At the moving end of a linear guide, one plate ties two shafts together and carries the load. Datum: centre of its rear face, z forward.

- Shafts: 20 mm with 19.95 mm spigots, at x = ±59.5, ends at z = 2. Each is held by an M10 x 25 screw (head 16 x 6 mm) at 35 N m, about 17.5 kN.
- Coupling flange on the rear face: pilot 37.95 x 2.5 mm; six M6 x 20 screws from the front on a 48 mm circle, the first at the top, reaching z = -15; a pressed 4 mm pin at x = 24.
- An M30 x 1.5 adjusting screw on the centre, from z = 6 to 14.
- Load in front: 15 kg, and 7 kN both ways, on M8 threads at x = ±28.25 and ±52.5, y = ±28.25, with 6 mm dowels at x = ±40.
- No screw may stand out of the front face.
- 1,200 a year.

The rod screws decide the material. Each presses 17.5 kN on the ring between its 16 mm head and an 11 mm hole, which is 165 MPa. C45 takes that without washers. The plate is sawn from flat bar and milled from both faces.

Thickness follows from the stack at a shaft: a 2 mm seat, 6.5 mm of steel and a 6.5 mm counterbore make 15. The adjusting screw then lies 1 mm below the face. The M6 heads sit 10 mm deep, so 5 mm of steel remains and the screws reach 15 mm into the flange.

At 145 mm wide, the plate keeps 4 mm outside the rod screws' counterbores. The rod seats are H7 in a position zone of 0.02 mm, so that they use up less than half of the spigots' 0.05 mm of play, and the rest is left to line the shafts up. The pin's hole is blind and reamed to 3.98 mm for a press fit.

The model, in CadQuery:

```python
"""Yoke plate. z = 0 is the rear face; the load is bolted to the face at z = YOKE_T."""

from math import radians, tan
import cadquery as cq

LEAD_IN = 0.3  # chamfer at the mouth of every seat
CLEARANCE = {6: 6.6, 8: 9, 10: 11}
COUNTERBORE = {6: 11, 8: 15, 10: 18}
DRILL_ANGLE = 118
SINK_ANGLE = 90
MOUNT_THREAD = 8
DOWEL_D = 6  # H7, for ISO 2338 pins
REAM_STOCK = 0.2
BOLT_SQUARE = 56.5  # ISO 15552 size 63
ROD_SPACING = 119
FOOT_X = 105  # width of the load's wider hole pattern
YOKE_W = 145
YOKE_H = 80
YOKE_T = 15
ROD_SEAT_DEPTH = 2
ROD_HEAD_DEPTH = 6.5
FLANGE_HEAD_DEPTH = 10  # the screws end flush with the flange
PILOT_D = 38  # centres the coupling flange
PILOT_DEPTH = 3
YOKE_DOWEL_X = 80
ROD_D = 20
ROD_THREAD = 10
FLANGE_PCD = 48
FLANGE_SCREWS = 6
FLANGE_THREAD = 6
PIN_D = 4
PIN_SEAT = 3.98  # reamed undersize in the yoke
PIN_SEAT_DEPTH = 7
PIN_DRILL_DEPTH = 9
ADJUSTER_THREAD = 30
RODS = [(side * ROD_SPACING / 2, 0) for side in (-1, 1)]
CORNERS = [(-1, -1), (1, -1), (1, 1), (-1, 1)]
BOLTS = [(u * BOLT_SQUARE / 2, v * BOLT_SQUARE / 2) for u, v in CORNERS]
YOKE_HOLES = BOLTS + [(u * FOOT_X / 2, v * BOLT_SQUARE / 2) for u, v in CORNERS]
YOKE_DOWELS = [(side * YOKE_DOWEL_X / 2, 0) for side in (-1, 1)]
PIN_X = FLANGE_PCD / 2


def point_length(d):
    """Length of a twist drill's point."""
    return d / 2 / tan(radians(DRILL_ANGLE / 2))


def blind_hole(d, depth, drill=None, drill_depth=None):
    """The room of a hole with its chamfer and drill point, from z = 0 downward. A tapped or reamed one ends in its smaller, deeper drilling."""
    if drill:
        bottom = [(0, -drill_depth - point_length(drill)), (drill / 2, -drill_depth), (drill / 2, -depth)]
    else:
        bottom = [(0, -depth - point_length(d))]
    return (
        cq.Workplane("XZ")
        .polyline([(0, 0), *bottom, (d / 2, -depth), (d / 2, -LEAD_IN), (d / 2 + LEAD_IN, 0)])
        .close()
        .revolve(360, (0, 0), (0, 1))
    )


pin_seat = blind_hole(PIN_SEAT, PIN_SEAT_DEPTH, PIN_D - REAM_STOCK, PIN_DRILL_DEPTH)
yoke = (
    cq.Workplane("XY")
    .rect(YOKE_W, YOKE_H)
    .extrude(YOKE_T)
    # Seats of the rods, and of the flange's pilot and pin
    .faces("<Z")
    .workplane(origin=(0, 0, 0))
    .hole(PILOT_D, PILOT_DEPTH)
    .pushPoints(RODS)
    .hole(ROD_D, ROD_SEAT_DEPTH)
    .faces("<Z")
    .edges("%CIRCLE")
    .chamfer(LEAD_IN)
    .cut(pin_seat.rotate((0, 0, 0), (1, 0, 0), 180).translate((PIN_X, 0, 0)))
)
yoke = (
    yoke.faces(">Z")
    .workplane(origin=(0, 0, 0))
    # Screws of the rods and the flange
    .pushPoints(RODS)
    .cboreHole(CLEARANCE[ROD_THREAD], COUNTERBORE[ROD_THREAD], ROD_HEAD_DEPTH)
    .polarArray(FLANGE_PCD / 2, 90, 360, FLANGE_SCREWS)
    .cboreHole(CLEARANCE[FLANGE_THREAD], COUNTERBORE[FLANGE_THREAD], FLANGE_HEAD_DEPTH)
    # Thread of the adjusting screw
    .pushPoints([(0, 0)])
    .cskHole(ADJUSTER_THREAD, ADJUSTER_THREAD + 2 * LEAD_IN, SINK_ANGLE)
    # Holes for the load: M8 on the bolt square of ISO 15552 size 63 and on a wider pattern, and two dowels
    .pushPoints(YOKE_HOLES)
    .cskHole(MOUNT_THREAD, MOUNT_THREAD + 2 * LEAD_IN, SINK_ANGLE)
    .pushPoints(YOKE_DOWELS)
    .cskHole(DOWEL_D, DOWEL_D + 2 * LEAD_IN, SINK_ANGLE)
)

result = yoke
```
